The rotating shell of a robot's hub motor carries an airless tyre made for a 130 mm rim, about 258 N of wheel load and 18 N m of torque. From the tyre's mid-plane, outward positive, it holds a glued magnet ring, 112 mm across, from -10.5 to 13.5, which runs 0.5 mm clear of the stator, and a 32 x 9 mm bearing from 18.5 to 27.5 that is pushed in from inside. Fixed brake parts, 88 mm across with a 42 mm bore, reach out to 24.2; their disc, at 20.2 to 21.2, turns with the shell through six round lobes of 7.6 mm on a 92 mm circle and passes 8.4 N m. A cover at -18.5 and a tyre ring at 18.5 each take six M4 screws on a 121 mm circle, and a 70 mm cap sits at 29 on three M3 screws on a 59 mm circle. Build 600 a year.

A 0.5 mm air gap means that the magnet seat and the bearing seat must share one axis. I turn both, with the rim, in one chucking from 6061-T6 bar. The magnet seat is 112.1 mm, which leaves room for glue. The bearing seat is 31.98 mm, a press fit, because the outer ring turns under the load; a 1.5 mm lip stops the bearing.

The rim is 37 mm wide with a wall of about 9 mm. The M4 threads lie in its middle, with some 2.5 mm of metal on each side.

The brake needs room where the end wall would be. A milled recess, 90 mm across with its floor at 25, clears the fixed parts by 1 mm round the rim and 0.8 mm at the end. It leaves a 40 mm boss round the bearing and 4 mm of wall for the cap's screws. Six 8 mm pockets take the disc's lobes with 0.4 mm of play. They are open towards the inside, so the disc drops in with the stator.

The part in build123d (millimetres):

```python
"""Hub housing. The rim that carries the tyre outside, and the magnets and the brake's disc inside."""

import math
from build123d import *

SIDES = (-1, 1)  # the rim's end faces: the cover's, the tyre ring's
PITCH = {3: 0.5, 4: 0.7, 5: 0.8, 6: 1.0, 8: 1.25}
LEAD_IN = 0.5
RIM_D = 130
RIM_HALF = 18.5
BOSS_D, BOSS_Z, BOSS_EDGE, POCKET_D, POCKET_Z, POCKET_EDGE = 106, 35, 3, 70, 29, 2.5
RIM_PCD = 121
RIM_SCREWS = 6
RIM_THREAD = 9
CAP_PCD = 59
CAP_SCREWS = 3
ROTOR_D = 112
MAGNET_D = 101
STACK_Z = (-10.5, 13.5)
OUTER_BEARING = (15, 32, 9, 20.4)
BEARING_GRIP = 0.02
GLUE_GAP = 0.1
BRAKE_D = 88
BRAKE_ROOM = 1
BEARING_BOSS_D, HUB_WALL = 40, 4  # what the brake's recess leaves round the outer bearing and under the cap
LOBES = 6
LOBE_PCD = 92
LOBE_POCKET = 8


def polar(r, angle):
    return r * math.cos(math.radians(angle)), r * math.sin(math.radians(angle))


def circle_of(pcd, count, start=0):
    return [polar(pcd / 2, start + 360 * k / count) for k in range(count)]


LOBE_SPOTS = circle_of(LOBE_PCD, LOBES)


def outline(points, plane=Plane.XY):
    """A closed outline; a third number rounds that corner."""
    with BuildSketch(plane) as sketch:
        Polygon(*[p[:2] for p in points], align=None)
        for p in points:
            if len(p) > 2:
                fillet(sketch.vertices().sort_by_distance((p[0], p[1], 0))[0], p[2])
    return sketch.sketch


def turned(profile):
    """A profile of (radius, z) points, revolved about z."""
    with BuildPart() as part:
        revolve(outline(profile, Plane.XZ), Axis.Z)
    return part.part


def drill_depth(d, depth):
    """How deep the full diameter of the tap drill goes."""
    return depth + 3 * PITCH[d]


def tapped(d, depth):
    """The room of a blind tapped hole that goes down from z = 0."""
    core, floor = (d - PITCH[d]) / 2, drill_depth(d, depth)
    return turned([(0, 0), (d / 2, 0), (d / 2, -depth), (core, -depth), (core, -floor), (0, -floor - 0.6 * core)])


C = LEAD_IN
HUB_SEAT_R = (OUTER_BEARING[1] - BEARING_GRIP) / 2
MAGNET_SEAT_R = (ROTOR_D + GLUE_GAP) / 2
HUB_RIM = [(RIM_D / 2 - C, -RIM_HALF), (RIM_D / 2, C - RIM_HALF), (RIM_D / 2, RIM_HALF - C)]
HUB_BOSS = [(BOSS_D / 2 - BOSS_EDGE, BOSS_Z), (BOSS_D / 2, BOSS_Z - BOSS_EDGE), (BOSS_D / 2, RIM_HALF), (RIM_D / 2 - C, RIM_HALF), (RIM_D / 2, RIM_HALF - C)]
HUB_LIP_R, HUB_LIP_Z = OUTER_BEARING[1] / 2 - 1.5, RIM_HALF + OUTER_BEARING[2]  # the outer bearing is pressed in from inside, against this lip
HUB_POCKET = [(POCKET_D / 2 + POCKET_EDGE, BOSS_Z), (POCKET_D / 2, BOSS_Z - POCKET_EDGE), (POCKET_D / 2, POCKET_Z), (HUB_LIP_R, POCKET_Z)]
HUB_INSIDE = [(MAGNET_SEAT_R + C, -RIM_HALF), (MAGNET_SEAT_R, C - RIM_HALF), (MAGNET_SEAT_R, STACK_Z[1]), (MAGNET_D / 2, STACK_Z[1]),
              (MAGNET_D / 2, 15), (47, RIM_HALF), (HUB_SEAT_R + C, RIM_HALF), (HUB_SEAT_R, RIM_HALF + C), (HUB_SEAT_R, HUB_LIP_Z), (HUB_LIP_R, HUB_LIP_Z)]
BRAKE_RECESS_D, BRAKE_RECESS = BRAKE_D + 2 * BRAKE_ROOM, POCKET_Z - HUB_WALL - RIM_HALF

with BuildPart() as housing:
    add(turned(HUB_RIM[:2] + HUB_BOSS[::-1] + HUB_POCKET + HUB_INSIDE[::-1]))
    with Locations(*[Location((x, y, s * RIM_HALF), (90 - 90 * s, 0, 0)) for s in SIDES for x, y in circle_of(RIM_PCD, RIM_SCREWS)]):
        add(tapped(4, RIM_THREAD), mode=Mode.SUBTRACT)
    with BuildSketch(Plane.XY.offset(RIM_HALF + BRAKE_RECESS)):
        Circle(BRAKE_RECESS_D / 2)
        Circle(BEARING_BOSS_D / 2, mode=Mode.SUBTRACT)
        with Locations(*LOBE_SPOTS):
            Circle(LOBE_POCKET / 2)
    extrude(amount=-RIM_HALF, mode=Mode.SUBTRACT)
    with Locations(*circle_of(CAP_PCD, CAP_SCREWS, 60)):
        Hole(3 / 2)

result = housing.part
```
